Landing gear and tank of a crop sprayer come off as one unit, straight down, after four bolts are drawn from the sides. This bracket, at each corner, links the gear's rail to the frame above.

The origin is on the axis of the rail, a 22 mm tube along x; y points outward and z up. At x = 0 a bush with a 5.2 mm bore crosses the tube along y. The frame's underside is at z = 59. M4 bolts come down 8 mm through it at y = -12 and y = 35.1.

Keep outside y = -20, where a cover sits, and above z = -12, the tank's top. An 8 mm hose at y = 16 and thin leads at y = 0 to 6 must pass through the bracket along x, at about z = 44; not every corner has them, but the brackets are all alike.

In a hard landing the leg bends at about 580 N upward, 148 mm outside the rail, and the bracket must outlast it. It is hosed down often. 600 a year.

580 N x 0.148 m is 86 N m of twist about the rail, and the leg, not this piece, should give way. I mill it from 14 mm of 6061 and anodise it.

The rail has to drop out, so its seat is a saddle open below, 22.2 mm wide. Two prongs reach 8 mm past the rail's axis. An M5 bolt passes the outer prong and the bush and screws into the inner one, so no nut is needed on the side by the cover. The inner prong is 7.9 mm thick for that thread, the outer 4.4 mm.

If the bolt takes all the twist, it pulls on prongs 28 mm apart with 3 kN. The outer prong has 4.4 x 8.8 mm beside its hole, so it sees 78 MPa.

Above the saddle the bracket widens to reach both frame bolts, whose threads are 11 mm deep. A window between them lets the hose and leads through, removes metal and leaves a post, a sloping strut and a 6 mm top bar.

The part in FreeCAD (millimetres):

```python
"""Leg bracket."""

import math
import FreeCAD as App
import Part
from FreeCAD import Vector

CLOSE = {4: 4.2, 5: 5.2}  # for bolts in shear
PITCH = {3: 0.5, 4: 0.7, 5: 0.8, 6: 1}


def cos(degrees):
    return math.cos(math.radians(degrees))


def rounded_face(corners, x):
    """Face parallel to the YZ plane from (y, z, corner radius) triples."""
    points = [Vector(x, y, z) for y, z, r in corners]
    edges, spans = [], []
    for i, p in enumerate(points):
        r = corners[i][2]
        if r == 0:
            spans.append((p, p))
            continue
        u = (points[i - 1] - p).normalize()
        v = (points[(i + 1) % len(points)] - p).normalize()
        half = u.getAngle(v) / 2
        reach = r / math.tan(half)
        start, end = p + u * reach, p + v * reach
        middle = p + (u + v).normalize() * (r / math.sin(half) - r)
        spans.append((start, end))
        edges.append((i, Part.Arc(start, middle, end).toShape()))
    arcs = dict(edges)
    outline = []
    for i, (start, end) in enumerate(spans):
        if i in arcs:
            outline.append(arcs[i])
        outline.append(Part.LineSegment(end, spans[(i + 1) % len(spans)][0]).toShape())
    return Part.Face(Part.Wire(outline))


ARM_Z = 520
PLATE_T = 3
PLATE_GAP = 36
FLOOR_Z = ARM_Z - PLATE_GAP / 2
UNDER_Z = FLOOR_Z - PLATE_T
FOLD_R = 210
BLOCK_BOLTS = [(x, y) for x in (-34, -19) for y in (-15, 15)]
RAIL_Y = 100
RAIL_Z = 440
SOCKET_D = 22
BRACKET_HOLES = (-12, (FOLD_R + BLOCK_BOLTS[1][0] + BLOCK_BOLTS[1][1]) * cos(45) - RAIL_Y)
BRACKET_T, BRACKET_H, BRACKET_IN, BRACKET_OUT, BRACKET_REACH, PRONG = 14, UNDER_Z - RAIL_Z, 19, 15.5, 41, 8
BRACKET_SEAT, BRACKET_SEAT_CORNER, BRACKET_THREAD, BRACKET_EDGE = SOCKET_D + 0.2, 7.5, 11, 14
BRACKET_WINDOW, BRACKET_CORNER = [(-7, 17), (15, 17), (29, 42), (29, 53), (-7, 53)], 4.5

side = rounded_face([
    (-BRACKET_IN, -PRONG, 2),
    (-BRACKET_SEAT / 2, -PRONG, 0),
    (-BRACKET_SEAT / 2, BRACKET_SEAT / 2, BRACKET_SEAT_CORNER),
    (BRACKET_SEAT / 2, BRACKET_SEAT / 2, BRACKET_SEAT_CORNER),
    (BRACKET_SEAT / 2, -PRONG, 0),
    (BRACKET_OUT, -PRONG, 2),
    (BRACKET_OUT, PRONG, 10),
    (BRACKET_REACH, BRACKET_H - BRACKET_EDGE, 10),
    (BRACKET_REACH, BRACKET_H, 0),
    (-BRACKET_IN, BRACKET_H, 0),
], -BRACKET_T / 2)
bracket = side.extrude(Vector(BRACKET_T, 0, 0))

window = rounded_face([(y, z, BRACKET_CORNER) for y, z in BRACKET_WINDOW], -BRACKET_T / 2)
bracket = bracket.cut(window.extrude(Vector(BRACKET_T, 0, 0)))

for y in BRACKET_HOLES:
    top = Vector(0, y, BRACKET_H)
    bracket = bracket.cut(Part.makeCylinder(4 / 2, BRACKET_THREAD, top, Vector(0, 0, -1)))
    bracket = bracket.cut(Part.makeCylinder((4 - PITCH[4]) / 2, BRACKET_THREAD + 2, top, Vector(0, 0, -1)))

# the cross bolt passes the outer prong and screws into the inner one
bracket = bracket.cut(Part.makeCylinder(CLOSE[5] / 2, BRACKET_IN, Vector(0, 0, 0), Vector(0, 1, 0)))
bracket = bracket.cut(Part.makeCylinder(5 / 2, BRACKET_IN, Vector(0, 0, 0), Vector(0, -1, 0)))

result = bracket
Part.show(result)
```
